The arbor links the mainspring, a one-way drive and two cams in a wind-up toy. z runs along its axis toward the knob.

- Mainspring: strip 0.15 × 4 at z 1 to 5, coiled from 4.8 diameter; inner hook of 0.65 inside radius; up to 18.6 N mm.
- Acetal gear, loose on the arbor: bore 2.9, z −4.7 to −1.7. Its ratchet lies at z −1.85 to −0.35, with 12 teeth, crests at radius 4.5 and roots at 5.1. Seen from the knob, the arbor must drive it anticlockwise and click past it clockwise.
- Gear case: bearing 2.9, z −6.1 to −4.8.
- Partition between gear and mainspring: hole 5.2 for the arbor, z −0.2 to 0.9.
- Spring case: its lid begins at z 5.1.
- Flip cam: sits at z −8.5 to −6.3, always at the same angle.
- Spin cam: half-round dog, 3.2 diameter and 1.2 long, entering from z 4.95.
- Winding wire: 1.5, knurled, reaching in to z −2.5.

300,000 a year.

A separate pawl and spring would be tiny loose pieces, so the pawl is moulded on, in PA6 that can flex. Two struts 6 mm long and 0.65 to 0.5 thick reach radius 4.8, 0.3 past the crests. A click bends each tip about 0.48 mm: 1.5 × 0.65 × 0.48 / 6² = 1.3% strain. Driving, they are pushed end on with 18.6 / (2 × 2.87) = 3.2 N each.

The 4.8 drum has a notch with an undercut, rounded nose, so the spring's hook stays on. Beyond the pawl, a 2.8 journal carries the gear and runs in the case. A flat on its end sets the flip cam's angle, and a half-round pocket in the drum sets the spin cam's. The wire presses into a blind 1.48 bore and stops on its floor.

CAD program (build123d, mm):

```python
"""Arbor. The drum takes the mainspring's inner hook. Beyond the pawl it is a journal, whose end carries the flip cam."""

import math
from build123d import *

RUN = 0.1  # bearings of the clockwork over their shafts
END_PLAY = 0.15  # at each end of a shaft
GAP = 0.2  # between pieces that slide past each other
PRESS = 0.02
LEAD_IN = 0.25
DRAFT = 0.6  # degrees, on the drum
SHAFT_D = 1.5
SHAFT_START = -2.5
MIDDLE_WIDTH = 1.1
CLUTCH_WIDTH = 2.35
CLUTCH_WEB = 0.85
CLUTCH_BOSS = 0.15
PAWL_ROOT, PAWL_TIP, PAWL_SPAN, PAWL_LASH = 3.8, 4.55, 96, 4  # two straight struts: radii, and degrees
PAWL_ARM, PAWL_NOSE, PAWL_SPOKE, PAWL_HUB_D = 0.65, 0.5, 1.0, 3.6
HEEL_AT, HEEL_LAG, HEEL_D, PAWL_CORNER = 1.3, 55, 2.0, 0.35  # each spoke leans on a heel behind it, and its strut bends from a round root
ARBOR_D, ARBOR_NOTCH, FLIP_JOURNAL_D, FLIP_FLAT, FLIP_SEAT = 4.8, 1.1, 2.8, 1.0, 2.2
SPIN_JOURNAL_D, DOG_LENGTH = 3.2, 1.2
HOOK_R, HOOK_ANGLE, TAB = 0.65, 105, 0.4  # inner hook, behind an undercut nose of the arbor
CASE_HALF = 6.1
BEARING_WALL = 1.3
LID_WALL = 1.0
SPRING_JOINT = 0.9
FLOOR = BEARING_WALL - CASE_HALF
LID = CASE_HALF - LID_WALL
TEETH_IN, LAYER_GAP = 0.1, 0.25  # teeth end short of the shoulders, and wheels that overlap stand apart
PASS_GAP = 0.5  # teeth that pass each other out of mesh stand further apart than both shafts can float
LOW_PLANE = FLOOR + END_PLAY + TEETH_IN
HUB_PLANE = LOW_PLANE + MIDDLE_WIDTH + LAYER_GAP  # where a neighbouring pinion's teeth end
MID_PLANE = HUB_PLANE + PASS_GAP  # underside of the loose gear's toothed disc
GATE_NOTCH, GATE_SUNK = 1.0, 0.5  # keeps a gate's scar off a thrust face
OUTSIDE = CASE_HALF + GAP  # where the cams begin, outside the case
UP = (Align.CENTER, Align.CENTER, Align.MIN)


def polar(r, degrees):
    return Vector(r * math.cos(math.radians(degrees)), r * math.sin(math.radians(degrees)))


def bearing(way):
    return math.degrees(math.atan2(way.Y, way.X))


def web(a, a_d, b, b_d):
    """Two discs and the web between their tangents."""
    lean = math.degrees(math.acos((a_d - b_d) / 2 / (b - a).length))
    left, right = polar(0.5, bearing(b - a) + lean), polar(0.5, bearing(b - a) - lean)
    with BuildSketch() as outline:
        Polygon(a + right * a_d, b + right * b_d, b + left * b_d, a + left * a_d, align=None)
        for at, d in ((a, a_d), (b, b_d)):
            with Locations(at):
                Circle(d / 2)
    return outline.sketch


def peg(d, length, lead_in=LEAD_IN, nose=None):
    """A pin on z = 0 with a lead-in at its tip, which may be drawn out to a long nose."""
    with BuildPart() as pin:
        with BuildSketch(Plane.XZ):
            Polygon((0, 0), (d / 2, 0), (d / 2, length - (nose or lead_in)), (d / 2 - lead_in, length), (0, length), align=None)
        revolve(axis=Axis.Z)
    return pin.part


def bore(d, mouth, end, lead_in=LEAD_IN, taper=0):
    """A hole along z with a lead-in at its mouth."""
    r, way, narrower = d / 2, math.copysign(1, end - mouth), abs(end - mouth) * math.tan(math.radians(taper))
    with BuildPart() as hole:
        with BuildSketch(Plane.XZ):
            Polygon((0, mouth), (r + lead_in, mouth), (r, mouth + way * lead_in), (r - narrower, end), (0, end), align=None)
        revolve(axis=Axis.Z)
    return hole.part


ARBOR_NOSE = Vector(ARBOR_D / 2 - HOOK_R, 0)
SPRING_HEADING = 90 - HOOK_ANGLE


def layer(outline, z_from, z_to):
    with BuildPart() as prism:
        extrude(Plane.XY.offset(z_from) * outline, amount=z_to - z_from, dir=(0, 0, 1))
    return prism.part


WEB_PLANE = MID_PLANE + CLUTCH_WEB
PAWL_PLANE, PAWL_TOP = WEB_PLANE + CLUTCH_BOSS + RUN / 2, MID_PLANE + CLUTCH_WIDTH
ARBOR_START, ARBOR_END = -OUTSIDE - FLIP_SEAT, LID - END_PLAY


def pawl_outline():
    """Two straight struts on spokes: running, they are pushed end on; winding, they bend and click over the ratchet."""
    root, heel = polar(PAWL_ROOT, -PAWL_SPAN), polar(HEEL_AT, -PAWL_SPAN - HEEL_LAG)
    with BuildSketch() as pawl:
        with PolarLocations(0, 2):
            add(web(heel, HEEL_D, root, PAWL_SPOKE))
            add(web(root, PAWL_ARM, polar(PAWL_TIP, -PAWL_LASH), PAWL_NOSE))
        Circle(PAWL_HUB_D / 2)
        corners = [polar(way * r, -PAWL_SPAN) for way in (1, -1) for r in (PAWL_HUB_D / 2, PAWL_ROOT - PAWL_SPOKE)]
        fillet([pawl.vertices().sort_by_distance(corner)[0] for corner in corners], PAWL_CORNER)
    return pawl.sketch


def dog_outline(gap=0.0):
    """The half of the spin cam's journal that reaches into the arbor and times the cam, or its pocket."""
    with BuildSketch() as dog:
        Circle(SPIN_JOURNAL_D / 2 + gap)
        with Locations((gap - GAP, 0)):
            Rectangle(ARBOR_D, ARBOR_D, align=(Align.MIN, Align.CENTER), mode=Mode.SUBTRACT)
    return dog.sketch


with BuildPart() as arbor:
    add(layer(pawl_outline(), PAWL_PLANE, PAWL_TOP))
    with BuildSketch(Plane.XZ):
        r, slim = ARBOR_D / 2, ARBOR_D / 2 - (ARBOR_END - PAWL_TOP) * math.tan(math.radians(DRAFT))
        Polygon((0, PAWL_TOP), (r, PAWL_TOP), (slim, ARBOR_END - LEAD_IN), (slim - LEAD_IN, ARBOR_END), (0, ARBOR_END), align=None)
    revolve(axis=Axis.Z)
    with Locations(Location((0, 0, PAWL_PLANE), (180, 0, 0))):
        add(peg(FLIP_JOURNAL_D, PAWL_PLANE - ARBOR_START))
    with Locations((FLIP_FLAT, 0, ARBOR_START)):
        Box(FLIP_JOURNAL_D, FLIP_JOURNAL_D, FLIP_SEAT + RUN, align=(Align.MIN, Align.CENTER, Align.MIN), mode=Mode.SUBTRACT)
    with BuildSketch(Plane.XY.offset(SPRING_JOINT - GAP)):  # notch with an undercut, rounded nose for the hook
        with Locations(Location(ARBOR_NOSE + polar(HOOK_R, -HOOK_ANGLE) - polar(TAB + 0.05, SPRING_HEADING), (0, 0, SPRING_HEADING))):
            Rectangle(ARBOR_D, ARBOR_NOTCH, align=(Align.MIN, Align.MAX))
        Polygon(ARBOR_NOSE, ARBOR_NOSE + polar(ARBOR_NOTCH, -HOOK_ANGLE), (ARBOR_D, -ARBOR_NOTCH), (ARBOR_D, 0), align=None)
        with Locations(ARBOR_NOSE):
            Circle(HOOK_R, mode=Mode.SUBTRACT)
    extrude(amount=ARBOR_END, mode=Mode.SUBTRACT)
    add(layer(dog_outline(RUN / 2), ARBOR_END - DOG_LENGTH - GAP, ARBOR_END), mode=Mode.SUBTRACT)
    add(bore(SHAFT_D - PRESS, ARBOR_END, SHAFT_START), mode=Mode.SUBTRACT)  # the wire stops on its floor
    with Locations((0, 0, ARBOR_START)):
        Cylinder(GATE_NOTCH / 2, GATE_SUNK, align=UP, mode=Mode.SUBTRACT)

result = arbor.part
```
